Three sealed batteries, 2.55 kg each, stand side by side in a sheet-metal box on a small indoor robot. They need something under them that keeps them off the bolt heads in the box's floor and stops them rattling.

Take the axle's middle as datum, y to the rear. The floor is 201 mm wide inside, with a 2 mm bend radius along both sides, and runs from y = 88 to the door at y = 233.5. Together the batteries cover about 195 × 151 mm, centred at y = 158. Four M8 button heads, 14 mm across and 4.4 mm high, stand at x = ±25.75, y = 159.25 and 220.75. The batteries' undersides may lie up to 8 mm above the floor. Other foam, on the side walls, on the bulkhead in front and under the deck above, keeps them from shifting and lifting. Four pieces a year.

Foam sheet, 6 mm thick, does both jobs. It stands 1.6 mm above the bolt heads. The batteries' 75 N spreads over about 270 cm², which is under 3 kPa, so a firm foam keeps most of that gap.

The mat is 195 × 143 mm. That leaves 3 mm at each side, so it lies flat inside the bend radius, and it supports the batteries over nearly their whole length. Four 18 mm holes clear the heads by 2 mm all round. Corners are rounded at 6 mm.

It is a flat outline, so it is cut by laser straight from the sheet, with no tool to pay for, and glued to the box's floor.

CAD program (CadQuery, mm):

```python
"""Mat. x and y are measured from the axle's middle, z from the top of the box's floor."""

import cadquery as cq

BOX_HALF = 102.5
MAT_T = 6
BATTERY = (65, 151, 94)
BATTERY_Y = 157.9
CASTOR_Y = 190
CASTOR_HOLES = (51.5, 61.5)
SIDES = (-1, 1)


def grid_points(dx, dy, at=(0, 0)):
    return [(at[0] + i * dx / 2, at[1] + j * dy / 2) for i in SIDES for j in SIDES]


CASTOR_SCREWS = grid_points(*CASTOR_HOLES, (0, CASTOR_Y))

mat = (
    cq.Workplane("XY")
    .box(2 * BOX_HALF - 10, BATTERY[1] - 8, MAT_T, centered=(True, True, False))
    .translate((0, BATTERY_Y + 3, 0))
    .edges("|Z")
    .fillet(6)
    .pushPoints(CASTOR_SCREWS)
    .circle(9)
    .cutBlind(MAT_T)
)

result = mat
```
